A lift's platform has three separate load fingers. A beam across their rear ends must make them one platform.

- The fingers are 300 mm wide and 75 mm deep, with centres 810 mm apart and rear ends in one plane.
- Datum: the fingers' top. Boards overhang the rear ends, so nothing may rise above it.
- A fixed post stands 35 mm beyond the outer edge of one end finger, in the beam's path.
- A 6 mm plate, a part of its own, is welded on to close each end of the beam.
- When lowered, the beam rests on two supports, 700 mm either side of the middle. Of a 3000 kg stack, about 15.4 kN then comes to the beam, a third from each finger.
- Dry hall, knocks from fork trucks.
- 150 a year.

The worst case is the lowered, loaded platform. Each finger brings 5.1 kN and each support carries 7.7 kN. The moment at the middle is 7.7 x 0.70 - 5.1 x 0.81, about 1.2 kN m.

Square tube of 80 x 80 x 4 in S235 takes that at some 45 MPa. A closed section also resists twist when one finger is loaded more than the next. At 80 mm it is slightly deeper than the 75 mm fingers, so their whole rear edge can be welded to it with the tops level. The extra 5 mm hangs below, where there is room.

It is 1920 mm long, from the outer edge of one end finger to that of the other (2 x 810 + 300), so the tube itself comes no nearer to the post than the finger does. The plate on its end takes 6 of the 35 mm and leaves 29. It is sawn square, has no holes, and is welded and painted with the fingers.

The model, in CadQuery:

```python
"""The beam across the fingers' rear ends.

Z runs along the tube's middle line from one end; the face at Y = -40 lies level with the fingers' top.
"""

import cadquery as cq

POST_TUBE = (80, 80, 4)  # w, h, wall
SET_PITCH = 810
FINGER_W = 300
LIFT_L = 2 * SET_PITCH + FINGER_W


def hollow(section, length):
    """A cold-formed hollow section, EN 10219."""
    w, h, wall = section
    outer = cq.Workplane("XY").rect(w, h).extrude(length).edges("|Z").fillet(2 * wall)
    inner = (
        cq.Workplane("XY")
        .rect(w - 2 * wall, h - 2 * wall)
        .extrude(length)
        .edges("|Z")
        .fillet(wall)
    )
    return outer.cut(inner)


result = hollow(POST_TUBE, LIFT_L)
```
